We need the rear support of the stand for a torpedo-shaped underwater vehicle. Heights are from the floor; stations run aft from the seam between hull and tail.

The hull is a painted cylinder of 230 diameter with its axis 190 high. It stays cylindrical to station +18, then tapers to 222 diameter at +53 and 202 at +95. Two thruster pods hang beside the taper, down to 87 high. The next support ends at −114, and the transit case is 300 wide.

This support carries up to 200 N. Other supports stop the vehicle from rolling. One person moves it by hand, often wet with sea water. It must not scratch the paint. We build 20 a year.

The load is small, so the shape follows the hull and the hand. At 20 a year a printed PA12 block needs no mould, and nylon is kind to paint.

The block is 200 wide and 235 long, hollow and open underneath, with 4 mm walls. Its saddle follows the 230 cylinder. The top is 88 high against the hull's lowest line at 75, so the saddle wraps 13 mm up each side and centres the hull. It bears over roughly 60 mm, just ahead of the taper.

A level top at 88 would meet the pods at 87. Behind the bearing length it therefore slopes down to 59.

Each flank has a handhold of 64 x 20, centred 32 above the floor. Upper outside edges are rounded by 3 mm for hands.

The part in build123d (millimetres):

```python
"""Stern cradle. y runs aft from its front end, which stands at station -47; z runs up from the floor."""

from build123d import *

AXIS_Z = 190
HULL_R = 115
SKID_W = 64
SKID_H = 24
CRADLE_W = 200
CRADLE_L = 136
CRADLE_H = 88
CRADLE_WALL = 4
STERN_CRADLE_L = 235
STERN_CRADLE_FLAT = 62
STERN_CRADLE_END_H = 59
HANDHOLD = (64, 20, 32)  # length, height, centre above the floor
CHANNEL_W, CHANNEL_Z = SKID_W + 6, AXIS_Z - HULL_R - SKID_H - 2
X = Vector(1, 0, 0)
Y = Vector(0, 1, 0)
ACROSS = Plane(origin=(0, 0, 0), x_dir=X, z_dir=-Y)  # sketch x and z


def rod(at, along, r, length):
    return Solid.make_cylinder(r, length, Plane(origin=at, z_dir=along))


def outline(points, plane=Plane.XY):
    """A face through (u, v) or (u, v, corner radius)."""
    face = Face(Wire.make_polygon([p[:2] for p in points]))
    for u, v, *radius in points:
        if radius:
            face = face.fillet_2d(radius[0], [face.vertices().sort_by_distance((u, v, 0))[0]])
    return plane * face


def rectangle(u0, u1, v0, v1, radius=0):
    return [(u, v, radius) if radius else (u, v) for u, v in ((u0, v0), (u1, v0), (u1, v1), (u0, v1))]


def cradle(side, room, channel=False):
    """A hollow block with a saddle for the hull and a handhold in each flank. The other supports also have a channel, where a skid under the hull lies and keeps it from rolling; this one has none."""
    def trough(wall):
        return outline(rectangle(-CHANNEL_W / 2 - wall, CHANNEL_W / 2 + wall, CHANNEL_Z - wall, AXIS_Z, 4 + wall), ACROSS)
    middle = (side[0][0] + side[-1][0]) / 2
    with BuildPart() as hollow:
        extrude(outline(room, Plane.YZ), CRADLE_W / 2 - CRADLE_WALL, both=True)
        add(rod((0, -300, AXIS_Z), Y, HULL_R + CRADLE_WALL, 600), mode=Mode.SUBTRACT)
        if channel:
            extrude(trough(CRADLE_WALL), CRADLE_L, both=True, mode=Mode.SUBTRACT)
    with BuildPart() as block:
        extrude(outline(side, Plane.YZ), CRADLE_W / 2, both=True)
        fillet([e for f in block.faces().filter_by(Axis.X) for e in f.edges() if e.center().Z > 1], 3)
        add(rod((0, -300, AXIS_Z), Y, HULL_R + 0.02, 600), mode=Mode.SUBTRACT)
        add(hollow.part, mode=Mode.SUBTRACT)
        length, height, z = HANDHOLD
        extrude(outline(rectangle(middle - length / 2, middle + length / 2, z - height / 2, z + height / 2, 6), Plane.YZ), CRADLE_W, both=True, mode=Mode.SUBTRACT)
        if channel:
            extrude(trough(0), CRADLE_L, both=True, mode=Mode.SUBTRACT)
    return block.part


def side(wall):
    return [(wall, 0), (4 + wall, CRADLE_H - wall, 8 - wall), (STERN_CRADLE_FLAT, CRADLE_H - wall, 20 - wall),
            (STERN_CRADLE_L - 4 - wall, STERN_CRADLE_END_H - wall, 8 - wall), (STERN_CRADLE_L - wall, 0)]

result = cradle(side(0), side(CRADLE_WALL))
```
